The platter of a hand-cranked rotary table needs a 90-tooth wheel that carries 30 N m. All heights are below the platter's underside.

The worm is hardened steel, single-start and right-hand, of normal module 1.25, pressure angle 14.5 degrees and pitch diameter 15. Its axis is 25.5 down and 63.75 from the platter's centre. The wheel is centred on a spindle flange 60.04 across and 8 thick, and fixed to six M5 threads in the platter on a 37 radius. A bearing hub up to 62 across rises inside, to 15 below the platter. The housing is 121 across, with its floor 36 down.

It runs in grease at under 1 rpm. Our hobbing machine feeds only along the work's axis. Plan for 1,000 a year.

The teeth must sit 25.5 mm below the face that holds the wheel, with a bearing standing in the middle, so the wheel is a cup. Its 8 mm web is screwed to the platter, and a wall 5 mm thick, 96 mm inside, reaches down round the hub and the screw heads.

The cup is 106 mm across. The tooth roots are at about 109 mm, so the hob runs out clear of the wall, and the worm's crest clears it by 2 mm. The toothed band is 8 mm wide and 115 mm over the tips.

With no inward feed, the teeth can't be throated. They are hobbed straight across at a 4.78 degree helix to match the worm. The load is 30 N m / 56.4 mm = 530 N on point contacts, so the material is CuAl10, a strong bronze that beds in against hard steel. Running in under the full 30 N m is part of the job, and wear remains to be tested. The bore is 60 H6 for a light press fit.

The model, in CadQuery:

```python
"""Worm wheel. A cup that hangs under the platter from z = 0. Its right-hand teeth are hobbed straight across, without a throat"""

from math import acos, asin, atan, cos, degrees, pi, radians, sin, tan
import cadquery as cq

BREAK = 0.5
LAND = 23
SPINDLE_FLANGE_D = 60
WHEEL_SCREWS = (37, 6, 30)
MODULE = 1.25
TEETH = 90
PRESSURE = 14.5
WORM_PITCH_D = 15
WORM_Z = -2.5
WHEEL_FACE, WHEEL_WEB, CUP_D, CUP_BORE = 8, 8, 106, 96
WHEEL_D, WHEEL_L, HELIX = MODULE * (TEETH + 2), LAND - WORM_Z + WHEEL_FACE / 2, degrees(asin(MODULE / WORM_PITCH_D))
WHEEL_PITCH_D = MODULE * TEETH / cos(radians(HELIX))
SHIFT = (TEETH - WHEEL_PITCH_D / MODULE) / 2


def polar(radius, angle):
    return radius * cos(radians(angle)), radius * sin(radians(angle))


def tooth_gap():
    """The involute gap on +X, in the wheel's plane."""
    pressure = atan(tan(radians(PRESSURE)) / cos(radians(HELIX)))
    half = (pi / 2 - 2 * SHIFT * tan(radians(PRESSURE))) / TEETH - tan(pressure) + pressure
    flank = []
    for radius in [WHEEL_D / 2 + MODULE * k for k in (-2.25, -2, -1.5, -0.75, 0.25)]:
        roll = acos(WHEEL_PITCH_D / 2 * cos(pressure) / radius)
        flank.append(polar(radius, degrees(half + tan(roll) - roll)))
    right = [(x, -y) for x, y in reversed(flank)]
    return (
        cq.Workplane("XY")
        .moveTo(*flank[0])
        .spline(flank[1:], includeCurrent=True)
        .lineTo(*right[0])
        .spline(right[1:], includeCurrent=True)
        .close()
        .val()
    )


twist = degrees(WHEEL_FACE * tan(radians(HELIX)) / WHEEL_PITCH_D)
gap = cq.Solid.makeLoft(
    [tooth_gap().moved(cq.Location((0, 0, side * WHEEL_FACE / 2), (0, 0, 1), side * twist)) for side in (-1, 1)]
)
gaps = (
    cq.Workplane("XY", origin=(0, 0, WORM_Z - LAND))
    .polarArray(0, 180 / TEETH, 360, TEETH)
    .eachpoint(lambda location: gap.moved(location))
)
cup = cq.Workplane("XY").circle(CUP_D / 2).extrude(-(WHEEL_L - WHEEL_FACE))

radius, count, start = WHEEL_SCREWS
wheel = (
    cq.Workplane("XY", origin=(0, 0, WORM_Z - LAND))
    .cylinder(WHEEL_FACE, WHEEL_D / 2)
    .cut(gaps)
    .union(cup)
    .faces("<Z")
    .workplane()
    .hole(CUP_BORE, WHEEL_L - WHEEL_WEB)
    .faces(">Z")
    .workplane()
    .cskHole(SPINDLE_FLANGE_D, SPINDLE_FLANGE_D + 2 * BREAK, 90)
    .faces(">Z")
    .workplane()
    .polarArray(radius, start, 360, count)
    .hole(5.5)
)

result = wheel
```
